Cooling water enters and leaves a rack unit through this part, which joins a soft copper tube to the plant's hose. The tube is 10 mm outside, 8 inside, and will be brazed in. It ends 3 mm inside the outer face of a 1.5 mm rear panel.

On the outside the part takes a G3/8 hose adapter with a bonded seal: thread 16.66 x 1.337, at least 12 mm of full thread, and a flat face at least 24 across. Fitters tighten it to 30 N m, and the tube must feel none of that. A collar 8 mm thick on the panel's outer face will be cut to grip whatever outline you choose. Leave 15 mm beyond it for a spanner.

The part must pass a 34 mm circle and project no more than 30 from the panel. The water is at 6.9 bar, in a loop of copper and brass. We build 1,600 a year.

Brass suits the copper loop, brazes well and cuts freely, so I turn the fitting from hexagon bar. The hexagon does two jobs without any milling: it keys into the collar, and it takes a second spanner.

At 28 across flats it leaves 5.7 mm of wall round the thread, and its corners are 32.3 apart, inside the 34 mm circle. Both ends are bevelled at 30 degrees to a face 27 across, wide enough for the seal.

The tube's socket is 10.1 wide and 8 deep, which leaves 0.05 a side for the braze. An 8 mm bore carries on from the tube. The port's thread is 16 deep and the drill goes to 19.5, so the tap has room for its lead and still cuts 12 of full thread.

Overall it is 36 long. It projects 25 from the panel, so 17 mm of hexagon stays clear of the collar.

The part in CadQuery (millimetres):

```python
"""Water fitting. z runs outward from the socket's end, which lies 11 inside the panel's outer face."""

from math import radians, tan
import cadquery as cq

FITTING_AF, FITTING_LENGTH, FITTING_BORE, SOCKET = 28, 36, 8, (10.1, 8)
PORT = 16.66
PORT_DEPTH = 16
PORT_DRILL = (15.25, 19.5)
FITTING_FACE, FITTING_BEVEL = 27, 30

end, face, rim = FITTING_LENGTH, FITTING_FACE / 2, FITTING_AF * 0.6
bevel, drilled = (rim - face) * tan(radians(FITTING_BEVEL)), end - PORT_DRILL[1]
cone = (PORT_DRILL[0] - FITTING_BORE) / 2 / tan(radians(59))

hexagon = (
    cq.Workplane("XY")
    .polygon(6, FITTING_AF, circumscribed=True)
    .extrude(end)
    .rotate((0, 0, 0), (0, 0, 1), 30)
)
fitting = (
    cq.Workplane("XZ")
    .polyline([
        (SOCKET[0] / 2, 0), (face, 0), (rim, bevel), (rim, end - bevel), (face, end), (PORT / 2, end),
        (PORT / 2, end - PORT_DEPTH), (PORT_DRILL[0] / 2, end - PORT_DEPTH), (PORT_DRILL[0] / 2, drilled),
        (FITTING_BORE / 2, drilled - cone), (FITTING_BORE / 2, SOCKET[1]), (SOCKET[0] / 2, SOCKET[1]),
    ])
    .close()
    .revolve(360, (0, 0, 0), (0, 1, 0))
    .intersect(hexagon)
)

result = fitting
```
